This cover closes the front of the column that carries the shelves of a restaurant robot. Guests see it and touch it; staff wipe it daily with detergent.

Datum: the floor midway between the drive wheels, x forward, z up.

- Inside stands the mast, a bar filling x 159 to 199 and y ±40.
- The deck ends below at z 364. There the column is 124 mm wide with its front at x 227.5.
- The neck cover starts above at z 961.5. There the column is 124 mm wide with its front at x 206.7. Front corners have a 16 mm radius at both ends.
- The rear cover meets this one on a straight seam, from x 164 at z 364 to x 157 at z 961.
- Three shelves reach round both flanks from behind, at z 518 to 540, at z 738 to 760 and from z 958 up, with only 0.5 mm to spare at the seam.
- It must be joined to the rear cover with nothing showing in front.
- A hand pressing on the front must not dent it inward.
- 1,000 a year.

A visible, wipeable shell with fixings hidden inside, needed 1,000 times a year, suits injection moulding in PC-ABS. It draws straight forward, so the flanks close in by 1 degree toward the front. The wall is 2.5 mm.

Since nothing may show in front, the screws come from behind. Six bosses, 6 mm across, stand at y ±47 and z 528, 748 and 949, each cored 20 mm deep for a 2.9 mm tapping screw. At y 47 the upper four pass the mast's sides with almost 4 mm to spare; the lowest two end just ahead of it. The bosses end 22 mm behind the front face, so they stay short.

The front face is up to 26 mm away from the mast and would give under a hand. Eight thin ribs, in pairs at four heights, therefore reach back to x 199 and bear on the mast's front.

Thick roots would leave sink marks on the front. With cores only 17 mm deep, each boss would be solid for its last 2.5 mm, which with the wall makes a lump 5 mm thick. The cores therefore run to within 2 mm of the face, and a groove 0.7 mm deep and 1.6 mm wide rings each boss's root in the wall. The thickest spot there is then about 2.6 mm, hardly more than the wall itself. The groove follows the wall round the corner, so 1.8 mm is left under it everywhere. The ribs are 1 mm thick at the tip and at most 1.5 mm at the root, 60% of the wall; ribs of 1.8 mm at the root, 72%, would show.

The cover stops 0.4 mm short of the deck and of the neck cover, so that neither end binds.

CAD program (CadQuery, mm):

```python
"""Column front."""

import math
import cadquery as cq

SIDES = (1, -1)
FORE = (1, 0, 0)
WALL = 2.5
SEAM = 0.4
DRAFT = 1
PILOT, BOSS = 2.3, 6  # for 2.9 tapping screws
SINK_GROOVE = 0.7  # its depth in the wall, round each boss's root
DECK_TOP = 364
COLUMN_ROWS = ((DECK_TOP, 161, 66.5), (1097, 152, 50))
COLUMN_HALF, COLUMN_BOW, COLUMN_R, PARTING, NECK_FOOT = 62, 13, 16, 3, 961.5
BEND_R = 22
BEND = 52
COLUMN_SCREWS = ((47, 528), (47, 748), (47, 949))
SPINE_X = 179
SPINE_D = 40


def between(rows, z):
    """The row at z, on the straight line between its neighbours."""
    k = max(0, min(len(rows) - 2, sum(row[0] <= z for row in rows) - 1))
    a, b = rows[k], rows[k + 1]
    return [p + (q - p) * (z - a[0]) / (b[0] - a[0]) for p, q in zip(a[1:], b[1:])]


def rod(point, d, length, draft):
    """A round bar, d across at point, that widens by the draft angle on its way forward."""
    end = d / 2 + length * math.tan(math.radians(draft))
    return cq.Workplane(obj=cq.Solid.makeCone(d / 2, end, length, cq.Vector(*point), cq.Vector(*FORE)))


def column_section(z, inset=0):
    """A bowed back, two flat flanks and a round-cornered front; X runs forward from the rear crease."""
    origin_x, depth = between(COLUMN_ROWS, z)
    radius = (COLUMN_HALF ** 2 + COLUMN_BOW ** 2) / (2 * COLUMN_BOW)
    w, r, tilt = COLUMN_HALF - inset, COLUMN_R - inset, math.radians(DRAFT)
    crease = radius - COLUMN_BOW - math.sqrt((radius - inset) ** 2 - w ** 2)
    cx = depth - COLUMN_R
    cy = w - (cx - crease) * math.tan(tilt) - r / math.cos(tilt)

    def corner(s):
        return [(cx + r * math.sin(a), s * (cy + r * math.cos(a))) for a in (tilt, math.pi / 4, math.pi / 2)]

    left, right = corner(1), corner(-1)
    return (
        cq.Workplane("XY", origin=(origin_x, 0, z))
        .moveTo(crease, w)
        .threePointArc((inset - COLUMN_BOW, 0), (crease, -w))
        .lineTo(*right[0])
        .threePointArc(right[1], right[2])
        .lineTo(*left[2])
        .threePointArc(left[1], left[0])
        .close()
        .val()
    )


def column_body(foot, top, inset=0):
    return cq.Workplane(obj=cq.Solid.makeLoft([column_section(z, inset) for z in (foot, top)], True))


def ahead_of_seam(shift=0):
    """All that lies in front of the seam between the front and the rear covers, up to the bend."""
    z, crease, _ = COLUMN_ROWS[1]
    r, turn = BEND_R + PARTING + shift, math.radians(BEND)
    knee = (crease - BEND_R + r, z + r * math.tan(turn / 2))
    foot = (between(COLUMN_ROWS, 250)[0] + PARTING + shift, 250)
    return (
        cq.Workplane("XZ")
        .polyline([foot, (350, 250), (350, knee[1]), knee])
        .close()
        .extrude(150, both=True)
    )


def cover_seats(screws):
    """Where the rear cover's wells meet the front cover's bosses."""
    return [(sum(between(COLUMN_ROWS, z)) - 22, s * y, z) for y, z in screws for s in SIDES]


def spine_ribs(heights):
    """Short ribs by which a cover bears on the spine."""
    x = SPINE_X + SPINE_D / 2
    return [
        cq.Workplane("YZ", origin=(x, y, z))
        .rect(2 * 0.5, 14 + 2 * 0.5)
        .workplane(offset=40)
        .rect(2 * 0.9, 14 + 2 * 0.9)
        .loft(ruled=True)
        for z in heights
        for y in (33, -33)
    ]


COLUMN_SPAN, COLUMN_RIBS = (DECK_TOP + SEAM, NECK_FOOT - SEAM), (420, 560, 780, 880)


def column_room(inset=WALL):
    return column_body(COLUMN_SPAN[0] - 60, COLUMN_SPAN[1] + 60, inset)


seats = cover_seats(COLUMN_SCREWS)
cover = column_body(*COLUMN_SPAN).cut(column_room())

groove_room = column_room(WALL - SINK_GROOVE)
for seat in seats:
    cover = cover.cut(rod(seat, BOSS + 4, 30, -0.6).intersect(groove_room))  # the bosses then fill all but a groove

cover = cover.intersect(ahead_of_seam(0.2))

skin = column_room(1)
for seat in seats:
    cover = cover.union(rod(seat, BOSS, 30, 0.6).intersect(skin))

# Cored holes for tapping screws
for seat in seats:
    cover = cover.cut(rod(seat, PILOT + 0.1, 20, -0.6))  # into the wall, so that no lump is left to sink

for rib in spine_ribs(COLUMN_RIBS):
    cover = cover.union(rib.intersect(skin))

result = cover
```
